- Joins the feet of two posts at one side of a floor-standing robot, and carries that side on castors or on levelling feet.
- Datum: the middle of the bar's underside, y along the bar.
- Two 40 × 40 mm posts stand on it, centred at y = ±135, each with an M8 thread up its centre.
- Below each post sits a swivel castor with an M8 × 30 stem. Its wheel sweeps a circle of about 32 mm radius round the stem.
- Two levelling feet with M12 spindles and bases 48 mm across must clear those circles.
- The robot weighs 82 kg. On an uneven floor one levelling foot may carry half of it, 400 N.
- Workshop floor, oil and knocks.
- 240 a year.

The castor's stem can do two jobs: it passes through a 9 mm hole at y = ±135 and screws into the post, so it clamps the bar as well. The levelling feet go inboard at y = ±77. That is 58 mm from each stem, which leaves the 24 mm radius of the base about 2 mm outside the wheel's circle.

On its feet the bar bends between post and foot: 400 N × 58 mm = 23 N·m. At the M12 hole, 28 mm of width and 12 mm of thickness remain, a section modulus of 672 mm³, so the stress is 35 MPa. S235 carries that easily. The 12 mm also give the M12 thread a full diameter of length, so no nut has to be welded on.

The bar is 40 mm wide like the posts and 310 mm long, flush with their outer faces. Flat bar of that section only needs sawing, drilling and tapping, then powder coating.

The part in FreeCAD (millimetres):

```python
"""Foot bar, from the middle of its underside; y runs along it, z up to the posts."""

import FreeCAD as App
import Part
from FreeCAD import Vector

CLEAR = {3: 3.4, 4: 4.5, 5: 5.5, 6: 6.6, 8: 9}
PROFILE = 40
STAND_D = 310
POST_Y = (STAND_D - PROFILE) / 2
FOOT_BAR_T = 12
LEVELLER_Y = 77
PZ = Vector(0, 0, 1)


def slab(x0, x1, y0, y1, z0, z1):
    return Part.makeBox(x1 - x0, y1 - y0, z1 - z0, Vector(x0, y0, z0))


def rounds(points, way, d, length):
    return [Part.makeCylinder(d / 2, length, Vector(*p), way) for p in points]


bar = slab(-PROFILE / 2, PROFILE / 2, -STAND_D / 2, STAND_D / 2, 0, FOOT_BAR_T)
bar = bar.cut(rounds([(0, s * POST_Y, FOOT_BAR_T) for s in (-1, 1)], -PZ, CLEAR[8], FOOT_BAR_T))
bar = bar.cut(rounds([(0, s * LEVELLER_Y, FOOT_BAR_T) for s in (-1, 1)], -PZ, 12, FOOT_BAR_T))

result = bar
Part.show(result)
```
